We need the toothed rim of a 60:1 worm wheel. Work from the wheel's axis and its middle plane.

The steel worm's axis crosses at 90 degrees, 50 mm away. It is single start, right hand, with 3.927 mm lead and 20 degree flanks; its radii are 12.5 mm at the tip, 11.25 at the reference and 9.69 at the root. It turns at 3,000 rpm in oil and loads the rim with 45 Nm either way.

The iron hub inside has a web 65 mm across and 10 mm thick, with six notches of 5 mm radius centred on a 67 mm circle. The housing leaves a radius of 41.9 mm. At assembly the worm slides in lengthwise over the finished wheel with its axis raised 2.8 mm, and must not touch. Yearly need: 4,000.

Fast sliding against steel calls for tin bronze, CuSn12. I pour it round the hub in a shell mould, so that it fills the six notches and laps 5 mm over each face of the web. No fasteners are needed, and torque and side load are both carried by shape.

Sixty teeth at module 1.25 give a reference radius of 37.5 mm, so 45 Nm is 1,200 N at the teeth. To spread it, the teeth are throated: they follow the worm's curve and bear along lines rather than at points. The rim is 15 mm wide.

The throat radius is 40 mm, which clears the worm's root by 0.3 mm. The tips stop at 40.5 mm. With the worm raised 2.8 mm its thread passes 40.3 mm from the wheel's axis, so it clears the throat by 0.3 mm and the tips beside it by 0.2 mm. The teeth are cut last, true to the hub's finished bore.

The model, in CadQuery:

```python
"""Worm wheel rim. Throated: its teeth wrap the worm and bear on it along lines."""

from math import atan, cos, degrees, hypot, pi, radians, sin, sqrt, tan
import cadquery as cq

POCKET_DRAFT = 3
CENTRES = 50
MODULE = 1.25
TEETH = 60
PRESSURE = 20
SHIFT = 1
WHEEL_R, LEAD = MODULE * TEETH / 2, round(pi * MODULE, 3)
WORM_R = CENTRES - WHEEL_R - SHIFT * MODULE
THROAT_R, WHEEL_TIP = CENTRES - WORM_R + MODULE, 40.5
RIM_W, RIM_BORE, WEB_D, WEB_T, LUGS, NOTCH_D = 15, 55, 65, 10, 6, 10


def peg(d, tip, root, draft):
    """A round boss or core on Z: d across at its tip, wider toward its root."""
    root_r = d / 2 + abs(root - tip) * tan(radians(draft))
    return (
        cq.Workplane("XZ")
        .polyline([(0, tip), (d / 2, tip), (root_r, root), (0, root)])
        .close()
        .revolve(360, (0, 0), (0, 1))
    )


def polar(r, angle):
    return r * cos(radians(angle)), r * sin(radians(angle))


def rim_room():
    """What the bronze leaves free: the hub's web, and a drafted recess on each side."""
    # Parted through the web, whose notches lock the rim
    notch = peg(NOTCH_D, 0, WEB_T, POCKET_DRAFT).val()
    notches = (
        cq.Workplane("XY")
        .polarArray(WEB_D / 2 + 1, 30, 360, LUGS)
        .eachpoint(lambda loc: notch.moved(loc))
    )
    return (
        peg(WEB_D, WEB_T / 2, 0, POCKET_DRAFT)
        .cut(notches)
        .mirror("XY", union=True)
        .union(peg(RIM_BORE, WEB_T / 2, RIM_W, 10))
        .union(peg(RIM_BORE, -WEB_T / 2, -RIM_W, 10))
    )


def gap_section(z):
    """The gap on +X that the worm's thread sweeps in the plane z as it rolls through the wheel."""
    rise, slope = LEAD / 2 / pi, tan(radians(PRESSURE))
    root = CENTRES - sqrt((WORM_R + 1.25 * MODULE) ** 2 - z ** 2)

    def contact(x, side):
        depth, r = CENTRES - x, hypot(CENTRES - x, z)
        along = rise * atan(z / depth) + side * (LEAD / 4 + (WORM_R - r) * slope)
        y = (WHEEL_R - x) / (rise * z / r ** 2 + side * slope * depth / r)  # the flank's normal meets the pitch point
        return polar(hypot(x, y), degrees(atan(y / x) + (along - y) / WHEEL_R))

    left, right = ([contact(root + (WHEEL_TIP - root) * k / 3, side) for k in range(4)] for side in (1, -1))
    floor = polar(root, degrees(rise * atan(z / (CENTRES - root)) / WHEEL_R))
    return (
        cq.Workplane("XY", origin=(0, 0, z))
        .moveTo(*left[0])
        .spline(left[1:], includeCurrent=True)
        .lineTo(*right[-1])
        .spline(right[-2::-1], includeCurrent=True)
        .spline([floor, left[0]], includeCurrent=True)
        .wire()
        .val()
    )


gap = cq.Solid.makeLoft([gap_section((RIM_W / 2 + 0.2) * k / 4) for k in range(-4, 5)])
gaps = (
    cq.Workplane("XY")
    .polarArray(0, 180 / TEETH, 360, TEETH)
    .eachpoint(lambda loc: gap.moved(loc))
)
throat = (
    cq.Workplane("XZ")
    .moveTo(CENTRES, 0)
    .circle(CENTRES - THROAT_R)
    .revolve(360, (0, 0), (0, 1))
)

result = (
    cq.Workplane("XY")
    .circle(WHEEL_TIP)
    .extrude(RIM_W / 2, both=True)
    .cut(throat)
    .cut(gaps)
    .cut(rim_room())
)
```
